This nut drives the right-hand carriage of a pair along a steel Tr 12 x 3 right-hand screw, 36 mm of travel, turned by hand. It sits in an 18 mm bore, 20 mm deep from the carriage's outer face, and an M4 set screw reaches it from above at half that depth. A spring keeps 7 to 22 N on the thread, and a hard hand at the end stop can bring 300 N; the two carriages must be set equally far from the middle at assembly, so the nut has to be fixed at any angle. Ten a year, lightly greased.

Being fixed at any angle rules out a flange with screw holes or a flat. A plain cylinder with a groove round it does the job: 4.15 mm wide and 1 mm deep at mid-length. The set screw's tip stands in the groove, which holds the nut endwise, and its pressure stops the nut from turning. Until it is tightened, turning the nut moves the carriage by up to a pitch.

I turn it from phosphor bronze, which slides well on steel. It is 17.98 mm across, a slip fit, and 20 mm long to fill the bore.

The thread has a 9 mm bore and a 12.5 mm root. Both mouths are countersunk to 13 mm, below the root, which removes the sharp first ridge. About five full turns are left, some 260 mm² of flank, so 300 N presses with just over 1 MPa. Under the groove the wall is still 1.75 mm.

CAD program (CadQuery, mm):

```python
"""Right nut."""

import math
import cadquery as cq

LEAD = 0.5  # chamfer on bores and shaft ends
SLIP = 0.02  # comes off a shaft that slips into its bore
CATCH_W, CATCH_DEPTH = 4.15, 1  # grooves that a set screw's tip stands in
SPACING = 50
HEAD_X = SPACING / 2
SCREW_PITCH = 3
SCREW_TIP = 1.05
SCREW_MIDDLE = 5
NUT_D, NUT_L, NUT_BORE, NUT_ROOT = 18, 20, 9, 12.5
CARRIAGE_OUT = 23


def turned(*outline):
    """A body of revolution about z, from its outline of (diameter, z)."""
    return (
        cq.Workplane("XZ")
        .polyline([(d / 2, z) for d, z in outline])
        .close()
        .revolve(360, (0, 0, 0), (0, 1, 0))
    )


def catch_groove(d, z):
    """A set screw's tip stands in it, and holds the piece endwise at any turn."""
    root, z0, z1 = d - 2 * CATCH_DEPTH, z - CATCH_W / 2, z + CATCH_W / 2
    return turned((root, z0), (d + 1, z0), (d + 1, z1), (root, z1))


def helix_turn(root, crest, tip, angle, pitch):
    """One turn of a thread's groove, tip wide at its root; its middle starts on +x at z = 0."""
    past = (crest + math.copysign(0.4, crest - root)) / 2
    flank = tip / 2 + abs(past - root / 2) * math.tan(math.radians(angle / 2))
    path = cq.Wire.makeHelix(pitch, pitch, root / 2)
    return (
        cq.Workplane("XZ")
        .polyline([(root / 2, -tip / 2), (root / 2, tip / 2), (past, flank), (past, -flank)])
        .close()
        .sweep(path, isFrenet=True)
    )


SCREW_FIRST = SCREW_MIDDLE - SCREW_PITCH / 2  # where the right-hand groove begins
NUT_X = HEAD_X + CARRIAGE_OUT - NUT_L


def groove_phase(screw_first, nut_at):
    """Where a nut's groove begins, so that it lies over the screw's ridge."""
    return (screw_first + SCREW_PITCH / 2 - nut_at) % SCREW_PITCH - 2 * SCREW_PITCH


def nut_blank(d, length, bore, root):
    """Both mouths are countersunk to below the thread's root."""
    outside, mouth = d - SLIP, root + LEAD
    sunk = (mouth - bore) / 2
    return turned(
        (bore, sunk),
        (mouth, 0),
        (outside - 2 * LEAD, 0),
        (outside, LEAD),
        (outside, length - LEAD),
        (outside - 2 * LEAD, length),
        (mouth, length),
        (bore, length - sunk),
    ).cut(catch_groove(d, length / 2))


NUT_FIRST = groove_phase(SCREW_FIRST, NUT_X)

nut = nut_blank(NUT_D, NUT_L, NUT_BORE, NUT_ROOT)
turn = helix_turn(NUT_ROOT, NUT_BORE, SCREW_TIP, 30, SCREW_PITCH)
for k in range(NUT_L // SCREW_PITCH + 4):
    nut = nut.cut(turn.translate((0, 0, NUT_FIRST + k * SCREW_PITCH)))

result = nut
```
